Fourteen magnets of a drone motor need a ring round them that closes their magnetic circuit and holds them at 7,500 rpm. They span 21° each and are 15 mm long, from 8 to 23 mm above the motor's mounting face; their outer faces lie on a 38.3 mm circle, and the field in the air gap, at 17.7 mm radius, is about 1.1 T. Above them the rotor's cover has a 38.45 mm spigot from 23 to 26.5 mm, on which the ring must sit tight; the cover's rim will be turned to match the ring's outside. The fixed foot ends at 4.5 mm and must not be touched. The finished rotor is balanced by adding putty, which needs a place. It runs outdoors, and 1,600 rings a year are required.

The ring must carry flux, so it is mild steel, turned from tube and painted against rust.

Its wall follows from half a pole's flux: 1.1 T × 3.2 mm × 15 mm. Spread over the ring's full 21 mm length, a 1.8 mm wall carries it at 1.4 T; if it stayed within the magnets' length it would reach 2.0 T, so the true value is to be tested. A 1.2 mm wall would be at 2.1 T even with full spread, which is saturated.

The bore is 38.4 mm, which leaves room for glue behind the magnets and a 0.05 mm press on the spigot. A 0.3 mm chamfer at the top of the bore starts the press. The outside comes to 42 mm.

The ring begins at 5.5 mm, 1 mm above the foot. That leaves a 2.5 mm lip below the magnets, where the balancing putty is held in by the spin.

The part in OpenSCAD (millimetres):

```openscad
// Flux ring.

$fn = 96;

LEAD_IN = 0.3;
BELL_D = 42;
RING_Z = 5.5;
RING_TOP = 26.5;
RING_WALL = 1.8;
RING_BORE = BELL_D - 2 * RING_WALL;

bore = RING_BORE / 2;
rim = BELL_D / 2;

// Profile points are (radius, z)
rotate_extrude()
    polygon([
        [bore, RING_Z],
        [rim - LEAD_IN, RING_Z],
        [rim, RING_Z + LEAD_IN],
        [rim, RING_TOP],
        [bore + LEAD_IN, RING_TOP],
        [bore, RING_TOP - LEAD_IN]
    ]);
```
